- Closes the back of a floor-standing washing station and carries its lid, mains inlet and air outlet. It is visible, and mains wiring runs inside.
- Datum: x from the centre plane, y back from the joint with the front shell, z from the floor.
- Front shell at y = 0: 425 wide at z = 132, 415 at the floor, crown at z = 435. Its rebate starts 1.7 under the skin and is 3 deep.
- The lid covers all above z = 371 behind y = 31. Hinge axis y = 236, z = 372; lid knuckles from x = ±26 to ±46; steel pins 3 x 40.
- Uprights for 3.5 tapping screws face back at y = 226: x = -60 and 30, z = 32 and 172.
- Snap-in C14 inlet at x = 54, z = 222, for an angled plug.
- A 600 W suction motor's exhaust arrives through 830 mm² at x = -78 to 8, below z = 150. A room wall may stand behind; the lid swings back, and needs the station 65 off that wall to stay open.
- Nothing beyond y = 250.
- 200,000 a year.

Mains inside and a visible outside call for flame-rated ABS, injection moulded. The mould opens along y, so the sides draw in by at least 0.02 per mm, about 1.1 degrees. The wall is 3.5.

At the joint a tongue 1.4 thick and 2.7 long enters the front shell's rebate, 0.2 under its lip and 0.3 short of its floor. The lid's seam is 0.6.

Two knuckles stand outside the lid's, from x = ±46.3 to ±66.3. Their 2.96 bores grip knurled pins; they run across the mould's opening, so side cores form them.

The inlet sits 21 deep in a pocket, which takes the angled plug. Nine slots of 4 x 70 give about 2,500 mm² of outlet, three times what feeds them, so the air leaves slowly. A hollow pad stands 10 proud, to y = 244, and keeps these slots off the wall. It also makes room for the mains cord, which leaves the pocket over its edge and is about 7 thick: a pad only 6 proud, level with the knuckles, would be 1 too low, and a station pushed right back would squeeze the cord. Screw heads sink into wells 5.5 deep.

The model, in CadQuery:

```python
"""Back shell."""

import math
import cadquery as cq

DRAFT = 1.0
CLEAR = {1.6: 1.8, 2.2: 2.5, 2.5: 2.8, 2.9: 3.3, 3: 3.3, 3.5: 3.9}
KNURL_HOLE = 2.96  # for knurled pins of 3
HALF_WIDTH, WAIST_Z, HEIGHT, CROWN_Z = 212.5, 132, 440, 435
SIDE_TUCK, SIDE_LEAN, SIDE_TAPER, SKIN_DRAFT = 5, 29, 7, 0.02
FACE_Y, FACE_LEAN, FACE_BOW, FACE_CROWN = 198, 77, 49, 34
BACK_BULGE, BACK_CROWN, BACK_TUCK, BACK_Y = 248, 54, 19, 234
ROOF_CROWN, ROOF_FRONT_FALL, ROOF_BACK_FALL = 12, 160, 4
SIDE_R, ROOF_R, BACK_R = 70, 75, 70
SKIN_WALL, SEAM = 3.5, 0.6
LID_Y, LID_Z, LID_R = 31, 371, 10
BACK_SCREWS, WALL_PAD, MAINS_AT, MAINS_Y = [(x, z) for x in (-60, 30) for z in (32, 172)], (0, 215), (54, 222), BACK_Y - 21
HINGE_Y = BACK_Y + 2
HINGE_Z = LID_Z + 1
KNUCKLE_X = 46
KNUCKLE = 20


def rect(x0, x1, y0, y1, r=0):
    s = cq.Sketch().push([((x0 + x1) / 2, (y0 + y1) / 2)]).rect(abs(x1 - x0), abs(y1 - y0)).reset()
    return s.vertices().fillet(r).reset() if r else s


def draw(sketches, root, tip, draft=DRAFT, at=(0, 0)):
    """Drafted pads or pockets of (x, z), from y = root to y = tip, narrowing toward the tip."""
    return cq.Workplane("XZ", origin=(at[0], root, at[1])).placeSketch(*sketches).extrude(root - tip, taper=draft)


def pegs(points, d, root, tip, draft=DRAFT):
    """Cones at points of (x, z), from y = root to y = tip."""
    high, way = abs(tip - root), cq.Vector(0, 1 if tip > root else -1, 0)
    end = d / 2 - high * math.tan(math.radians(draft))
    return cq.Workplane().newObject([cq.Solid.makeCone(d / 2, end, high, cq.Vector(x, root, z), way) for x, z in points])


def zero(f, low, high):
    """Where f rises through nought between low and high."""
    for _ in range(26):
        low, high = (low, mid) if f(mid := (low + high) / 2) > 0 else (mid, high)
    return low


def skin_level(x, y, z):
    """Nought on the skin: sides, roof, face and back, blended by their corner radii."""
    low, up, high = max(WAIST_Z - z, 0) / WAIST_Z, max(z - WAIST_Z, 0) / (HEIGHT - WAIST_Z), z / HEIGHT
    out, deep = (x / HALF_WIDTH) ** 2, (y / HALF_WIDTH) ** 2
    side = HALF_WIDTH - SIDE_TUCK * low**2 - SIDE_LEAN * up**2 - SIDE_TAPER * deep * (y > 0) - SKIN_DRAFT * abs(y)
    roof = CROWN_Z - ROOF_CROWN * out - (ROOF_BACK_FALL if y > 0 else ROOF_FRONT_FALL) * deep - SKIN_DRAFT * abs(y)
    if y > 0:
        end = max((y - BACK_BULGE + (BACK_CROWN + BACK_TUCK * low**6) * out) / BACK_R + 1, 0)
    else:
        end = y / max(FACE_Y - FACE_LEAN * high - FACE_BOW * high**2 - FACE_CROWN * out, 10)
    return math.hypot(max((abs(x) - side) / SIDE_R + 1, 0), max((z - roof) / ROOF_R + 1, 0), end) - 1


def skin_distance(x, y, z):
    level, e = skin_level(x, y, z), 0.01
    slope = math.hypot(skin_level(x + e, y, z) - level, skin_level(x, y + math.copysign(e, y or -1), z) - level, skin_level(x, y, z + e) - level) / e
    return level / max(slope, 1e-6)


def skin_hit(start, way, depth, reach=480):
    """The point on a ray at that depth under the skin."""
    at = lambda t: [s + t * w for s, w in zip(start, way)]
    t = zero(lambda t: skin_level(*at(t)), 0, reach)
    return cq.Vector(*at(zero(lambda t: skin_distance(*at(t)) + depth, max(t - 12 * depth - 1, 0), t + 1) if depth else t))


def arch(points):
    """A curve through the points of its right half, from the foot to the crown."""
    points = [*points, *(cq.Vector(-p.x, p.y, p.z) for p in points[-2::-1])]
    return cq.Edge.makeSpline(points, parameters=list(range(len(points))))


def closed(curve):
    return cq.Wire.assembleEdges([curve, cq.Edge.makeLine(curve.endPoint(), curve.startPoint())])


def skin_section(y, depth, floor=-4):
    wide, high = skin_hit((0, y, floor), (1, 0, 0), depth).x, skin_hit((0, y, floor), (0, 0, 1), depth).z - floor
    ways = [cq.Vector(wide * math.cos(a := k * math.pi / 80), 0, high * math.sin(a)).normalized() for k in range(41)]
    fine = [skin_hit((0, y, floor), w.toTuple(), 0) for w in ways]
    run = [0]
    for a, b in zip(fine, fine[1:]):
        run.append(run[-1] + (b - a).Length)
    steps = [run[-1] * k / 20 for k in range(21)]
    spots = [(min(sum(r <= s for r in run) - 1, 39), s) for s in steps]
    aims = [fine[i] + (fine[i + 1] - fine[i]) * ((s - run[i]) / (run[i + 1] - run[i])) - cq.Vector(0, y, floor) for i, s in spots]
    return arch([skin_hit((0, y, floor), a.normalized().toTuple(), depth) for a in aims])


BACK_ROWS = (0, 20, 40, 60, 80, 100, 120, 138, 154, 168, 181, 193, 203, 211, 218, 224, 229.5, BACK_Y)


def skin_body(rows, depth):
    """All that lies that deep under the skin, lofted through sections at those rows of y."""
    wires = [closed(skin_section(y * (1 - depth / BACK_Y) if y > 0 else y, depth, -4 - depth)) for y in rows]
    return cq.Workplane(obj=cq.Solid.makeLoft(wires))


def lap(outer, inner, length):
    """The band of the shells' joint between two depths."""
    way = cq.Vector(0, -length, 0)
    band = cq.Workplane(obj=cq.Solid.extrudeLinear(closed(skin_section(0, outer, 24)), [], way))
    band = band.cut(cq.Workplane(obj=cq.Solid.extrudeLinear(closed(skin_section(0, inner, 20)), [], way)))
    return band.cut(cq.Workplane().box(460, 20, 26, centered=(True, True, False)))


def lid_cut(grow):
    """What the lid takes of the back, seen from the side."""
    y, z = LID_Y - grow, LID_Z - grow
    return (
        cq.Workplane("YZ", origin=(-230, 0, 0))
        .polyline([(y, z + 1), (270, z - 1.5), (270, 460), (y, 460)])
        .close()
        .extrude(460)
        .edges(cq.selectors.NearestToPointSelector((0, y, z)))
        .fillet(LID_R + grow)
    )


p = skin_body(BACK_ROWS, 0).cut(skin_body(BACK_ROWS, SKIN_WALL))
p = p.union(lap(1.9, 3.3, 2.7))
p = p.cut(lid_cut(SEAM))
p = p.cut(cq.Workplane("YZ", origin=(-230, 0, 0)).polyline([(-10, 0), (-10, -20), (260, -20), (260, 2.6)]).close().extrude(460))

for s in (-1, 1):  # hinge knuckles
    p = p.union(draw([rect(s * (KNUCKLE_X + 0.3), s * (KNUCKLE_X + KNUCKLE + 0.3), LID_Z - 12, HINGE_Z + 4)], BACK_Y - SKIN_WALL, HINGE_Y + 4))
    p = p.cut(draw([rect(s * (KNUCKLE_X + u), s * (KNUCKLE_X + u + 6.5), LID_Z - 9.5, HINGE_Z - 4) for u in (2.8, 11.3)], BACK_Y - SKIN_WALL - 0.5, HINGE_Y + 1.4))
p = p.cut(draw([rect(-KNUCKLE_X - 0.3, KNUCKLE_X + 0.3, HINGE_Z - 6, HINGE_Z + 8)], BACK_Y + 0.01, BACK_Y - 5))

p = p.union(pegs([WALL_PAD], 40, BACK_Y - 1, BACK_Y + 10, 20))  # keeps the exhaust off the wall, and leaves room for the mains cord
p = p.cut(pegs([WALL_PAD], 35, BACK_Y - SKIN_WALL, BACK_Y + 10 - SKIN_WALL, 20))

p = p.union(pegs(BACK_SCREWS, 13, BACK_Y - 1, BACK_Y - 8))  # screw wells
p = p.cut(pegs(BACK_SCREWS, 8.4, BACK_Y, BACK_Y - 5.5))
p = p.cut(cq.Workplane("XZ", origin=(0, BACK_Y, 0)).pushPoints(BACK_SCREWS).circle(CLEAR[3.5] / 2).extrude(9))

p = p.cut(draw([rect(x - 2, x + 2, 60, 130, 1.9) for x in range(-64, 1, 8)], BACK_Y, BACK_Y - 4, 0))  # exhaust

p = p.union(draw([rect(-21.5, 21.5, -42, 18, 6)], BACK_Y - 1, MAINS_Y - SKIN_WALL, at=MAINS_AT))  # room for an angled C13 plug
p = p.cut(draw([rect(-18.3, 18.3, -38.8, 14.8, 3)], BACK_Y, MAINS_Y, at=MAINS_AT))
p = p.cut(draw([rect(-13.6, 13.6, -10.1, 10.1, 2)], MAINS_Y, MAINS_Y - 4, 0, MAINS_AT))  # IEC 60320 C14 inlet

p = p.cut(cq.Workplane("YZ", origin=(-80, HINGE_Y, HINGE_Z)).circle(KNURL_HOLE / 2).extrude(160))

result = p
```
